This frame of a small air gripper guides two 19.9 mm pistons with 20 mm packings, carries two finger shafts and bolts to a robot. From the base's centre, z up: the lower piston works at z 8.4 to 21, the upper from 21; a 20.9 mm cap sits at z 2.5 to 6.3 on a 21 × 1 circlip; 3.96 mm shafts lie front to back at x ±10, z 50.7, locked by M4 set screws, and carry fingers 9.92 wide whose lifting yoke works down to z 37.2. The host gives M5 screws in the base (x ±16, y −8.5), both broad faces (x ±15, z 29) and right face (y ±9.3, z 35), a spigot under 1.5 high, to stay clear of the circlip, for a 21 H9 recess, two M5 air fittings and 6.2 mm switches in both narrow faces. The gripper's own M5 × 0.5 throttle enters the left face at y 7, z 7.5, and a 2.5 mm ball pressed in at x −12.6, y 7.5, z 1.6 plugs the air drilling in the base. Air: 0.6 MPa. Thickness limit: 31 mm. 20,000 a year.

The switch grooves run straight up from the base, so a 6063-T6 extrusion brings them in its profile and leaves the bore, slot and holes to be machined. Hard anodising gives the pistons a wearing surface, and the bore is polished afterwards for the packings.

The 20 mm bore in a 27.6 mm thickness leaves 3.8 mm of wall, and 3.3 mm at the cap's seat; there the hoop stress at 0.6 MPa is 0.6 × 10.5 / 3.3 = 1.9 MPa. A 10 mm cross slot guides the fingers with 0.08 mm of play. Its floor at z 36.5 stays 0.7 mm below the yoke.

The set screws enter at y 9.4, the middle of the rear cheek, so the cheek backs the shaft on the far side.

Ports and throttle share the left face. A 2 mm drilling from the base joins the opening port to the throttle chamber. It lies at y 7.5, behind the centre, away from the base screws. A 30° lead at the top of the bore lets the packings in.

CAD program (FreeCAD, mm):

```python
"""Body."""

import math

import FreeCAD as App
import Part
from FreeCAD import Vector

M5 = (5, 0.8, 4.2)
M5_FINE = (5, 0.5, 4.5)
M4 = (4, 0.7, 3.3)
DRILL_POINT = 140
EDGE = 0.3  # broken edges and the mouths of holes
SMALL_EDGE = 0.2
SEAL_LEAD = 30  # degrees, at the top of the cylinder bore and the mouth of the locating recess
BODY_W, BODY_T, BODY_H = 42, 27.6, 55.2
BODY_CORNER_R = 0.5
BORE = 20
MOUTH_D = 21.5
SLOT_W, SLOT_FLOOR = 10, 36.5
SWITCH_W, SWITCH_ROUND_D, SWITCH_ROUND_DEPTH = 5, 6.2, 3.8
SWITCH_ROUND_X = BODY_W / 2 - SWITCH_ROUND_DEPTH
RECESS_D = 21
RECESS_DEPTH = 1.5
RECESS_LEAD = 0.6
CLIP_GROOVE_D, CLIP_GROOVE_W = 22, 1.1  # DIN 472 for a 21 bore
PIVOT_X, PIVOT_Z, PIVOT_D = 10, 50.7, 4
PIVOT_MOUTH = 0.4
FACE_HOLE_X, FACE_HOLE_Z, FACE_HOLE_D = 15, 29, 4.3
FACE_THREAD_DEPTH = 8
BASE_HOLE_X, BASE_HOLE_Y, BASE_THREAD_DEPTH = 16, -8.5, 10
SIDE_HOLE_Y, SIDE_HOLE_Z, SIDE_THREAD_DEPTH = 9.3, 35, 8
TAP_ROOM = 2.5  # drilled beyond a blind thread
SET_SCREW_Y = 9.4
SET_THREAD_DEPTH, SET_DRILL_DEPTH = 10.4, 11.6
PORT_Y, PORT_Z = 7.5, 21.7  # M5 x 0.8 air ports: the rear one opens, the front one shuts
PORT_THREAD_DEPTH, PORT_DEPTH = 5, 10
SHUT_PASSAGE_D, SEAT_D, PASSAGE_DEPTH = 1.5, 1.2, 15.4
RISER_X, RISER_D = -12.6, 2  # joins the opening port to the needle's chamber
BALL_SEAT_D = 2.45
BALL_SEAT_DEPTH = 3
NEEDLE_Y, NEEDLE_Z = 7, 7.5
CHAMBER_THREAD_DEPTH, CHAMBER_DEPTH = 7.3, 10
GASKET_SEAT_D, GASKET_SEAT_DEPTH = 5.25, 1.2
CAP_L = 3.8
CAP_PLAY = 0.2
CLIP_T = 1
CAP_Z = RECESS_DEPTH + CLIP_T
CAP_SEAT_DEPTH = CAP_Z + CAP_L + CAP_PLAY


def round_step(d, z, length):
    """A diameter on the z axis, from z upward."""
    return Part.makeCylinder(d / 2, length, Vector(0, 0, z))


def point_length(d):
    """How far a drill's point runs ahead of its full diameter."""
    return d / 2 / math.tan(math.radians(DRILL_POINT / 2))


def holes(mouths, inward, d, depth, mouth=0.0, pointed=False):
    """Holes from these points along inward, with a 90 degree mouth and a flat or pointed end."""
    axis = Vector(*inward)
    cutters = []
    for point in mouths:
        at = Vector(*point)
        cutters.append(Part.makeCylinder(d / 2, depth, at, axis))
        if mouth:
            cutters.append(Part.makeCone(d / 2 + mouth, d / 2, mouth, at, axis))
        if pointed:
            cutters.append(Part.makeCone(d / 2, 0, point_length(d), at + axis * depth, axis))
    return cutters


def tapped_holes(mouths, inward, thread, thread_depth, drill_depth):
    drilled = holes(mouths, inward, thread[2], drill_depth, pointed=True)
    return drilled + holes(mouths, inward, thread[0], thread_depth, EDGE)


def body_section():
    """The extruded outline, with a switch groove along each narrow face."""
    section = Part.makeBox(BODY_W, BODY_T, BODY_H, Vector(-BODY_W / 2, -BODY_T / 2, 0))
    groove = Part.makeCylinder(SWITCH_ROUND_D / 2, BODY_H, Vector(SWITCH_ROUND_X, 0, 0))
    groove = groove.fuse(Part.makeBox(SWITCH_ROUND_DEPTH, SWITCH_W, BODY_H, Vector(SWITCH_ROUND_X, -SWITCH_W / 2, 0)))
    section = section.cut(groove)
    section = section.cut(groove.rotated(Vector(0, 0, 0), Vector(0, 0, 1), 180)).removeSplitter()
    corners = [e for e in section.Edges if e.BoundBox.ZLength > BODY_H / 2 and abs(e.CenterOfMass.y) > 1]
    return section.makeFillet(BODY_CORNER_R, corners)


left, right, front, back = -BODY_W / 2, BODY_W / 2, -BODY_T / 2, BODY_T / 2
lead = math.tan(math.radians(SEAL_LEAD))

body = Part.makeBox(BODY_W, BODY_T, BODY_H, Vector(left, front, 0))
body = body.makeFillet(BODY_CORNER_R, [e for e in body.Edges if e.BoundBox.ZLength > BODY_H / 2])
body = body.makeChamfer(EDGE, [e for e in body.Edges if e.BoundBox.ZLength < BODY_H / 2])
body = body.common(body_section())

# Cylinder bore, open mouth and finger slot
body = body.cut(round_step(BORE, 0, BODY_H))
body = body.cut(holes([(0, 0, BODY_H)], (0, 0, -1), MOUTH_D, BODY_H - SLOT_FLOOR, EDGE))
body = body.cut(Part.makeBox(BODY_W, SLOT_W, BODY_H, Vector(left, -SLOT_W / 2, SLOT_FLOOR)))
lead_length = (RECESS_D - BORE) / 2 / lead
body = body.cut(Part.makeCone(BORE / 2, RECESS_D / 2, lead_length, Vector(0, 0, SLOT_FLOOR - lead_length)))

# Locating recess, cap seat and circlip groove
body = body.cut(round_step(RECESS_D, 0, CAP_SEAT_DEPTH))
body = body.cut(Part.makeCone(RECESS_D / 2 + RECESS_LEAD * lead, RECESS_D / 2, RECESS_LEAD))
body = body.cut(round_step(CLIP_GROOVE_D, RECESS_DEPTH, CLIP_GROOVE_W))

# Pivot holes and their set screws
for y, inward in ((front, (0, 1, 0)), (back, (0, -1, 0))):
    body = body.cut(holes([(s * PIVOT_X, y, PIVOT_Z) for s in (-1, 1)], inward, PIVOT_D, BODY_T / 2, PIVOT_MOUTH))
body = body.cut(tapped_holes([(left, SET_SCREW_Y, PIVOT_Z)], (1, 0, 0), M4, SET_THREAD_DEPTH, SET_DRILL_DEPTH))
body = body.cut(tapped_holes([(right, SET_SCREW_Y, PIVOT_Z)], (-1, 0, 0), M4, SET_THREAD_DEPTH, SET_DRILL_DEPTH))

# Mounting holes: through the broad faces, in the base and in the right face
body = body.cut(holes([(s * FACE_HOLE_X, front, FACE_HOLE_Z) for s in (-1, 1)], (0, 1, 0), FACE_HOLE_D, BODY_T))
for y, inward in ((front, (0, 1, 0)), (back, (0, -1, 0))):
    body = body.cut(holes([(s * FACE_HOLE_X, y, FACE_HOLE_Z) for s in (-1, 1)], inward, M5[0], FACE_THREAD_DEPTH, EDGE))
body = body.cut(tapped_holes([(s * BASE_HOLE_X, BASE_HOLE_Y, 0) for s in (-1, 1)], (0, 0, 1), M5, BASE_THREAD_DEPTH, BASE_THREAD_DEPTH + TAP_ROOM))
body = body.cut(tapped_holes([(right, s * SIDE_HOLE_Y, SIDE_HOLE_Z) for s in (-1, 1)], (-1, 0, 0), M5, SIDE_THREAD_DEPTH, SIDE_THREAD_DEPTH + TAP_ROOM))

# Ports; the shutting one leads straight between the pistons
body = body.cut(tapped_holes([(left, s * PORT_Y, PORT_Z) for s in (-1, 1)], (1, 0, 0), M5, PORT_THREAD_DEPTH, PORT_DEPTH))
body = body.cut(holes([(left, -PORT_Y, PORT_Z)], (1, 0, 0), SHUT_PASSAGE_D, PASSAGE_DEPTH))

# Needle chamber: gasket seat, thread, flat floor and the seat hole into the lower room
for d, depth in ((GASKET_SEAT_D, GASKET_SEAT_DEPTH), (M5_FINE[0], CHAMBER_THREAD_DEPTH), (M5_FINE[2], CHAMBER_DEPTH), (SEAT_D, PASSAGE_DEPTH)):
    body = body.cut(holes([(left, NEEDLE_Y, NEEDLE_Z)], (1, 0, 0), d, depth, SMALL_EDGE))

# Riser from the base through the chamber to the opening port, with the seat of its plug
body = body.cut(holes([(RISER_X, PORT_Y, 0)], (0, 0, 1), RISER_D, PORT_Z))
body = body.cut(holes([(RISER_X, PORT_Y, 0)], (0, 0, 1), BALL_SEAT_D, BALL_SEAT_DEPTH, EDGE))

result = body.removeSplitter()
Part.show(result)
```
